At each end of a gantry crane's track beam, one part ties the beam's top to a bracket on the leg. The beam is 150 mm deep, with 100 × 12 mm flanges and a 6 mm web. Measured from the beam's top, the bracket's flat face runs from 6 mm above to 64 mm below and is 102 mm wide; two M12 bolts with 24 mm washers cross it 30 mm below, 30 mm either side of the web's centre. When the crane's wheels catch on a floor joint, the two bolts together pull with about 52 kN. The crane works indoors, and 600 are needed a year.

The pull of 26 kN per bolt has to reach the web and top flange over a short distance, so the plate is 10 mm S355 and is welded to both. It is 102 mm wide, like the bracket's face, and stands 6 mm above the beam, which leaves a ledge for a 5 mm fillet along the flange. At 60 mm high it ends 54 mm down the beam; the bolts need no more.

The outline is laser-cut with 3 mm corners. The two 13 mm holes carry load, so they are drilled in a jig. They sit 36 mm below the plate's top edge, which keeps the washers 6 mm clear of the flange. They keep 21 mm to the sides and 24 mm to the lower edge, at least 1.6 hole diameters.

The model, in build123d:

```python
"""End plate. Y is 0 at its top edge, 6 mm above the beam's top, and points up."""

from build123d import *

HEAD_W = 102
THICK = 10
CORNER_R = 3
END_H = 60
HOLE = 13
HEAD_GAUGE = 60
HEAD_BOLT_DROP = 36  # under the top edge, with room for a spanner below the flange
SIDES = (-1, 1)
END_HOLES = [(i * HEAD_GAUGE / 2, -HEAD_BOLT_DROP) for i in SIDES]
width = HEAD_W
height = END_H
thickness = THICK
holes = END_HOLES
hole_d = HOLE

with BuildPart() as flat:
    with BuildSketch():
        RectangleRounded(width, height, CORNER_R, align=(Align.CENTER, Align.MAX))
    extrude(amount=thickness)
    if holes:
        with Locations(holes):
            Hole(hole_d / 2)

result = flat.part
```
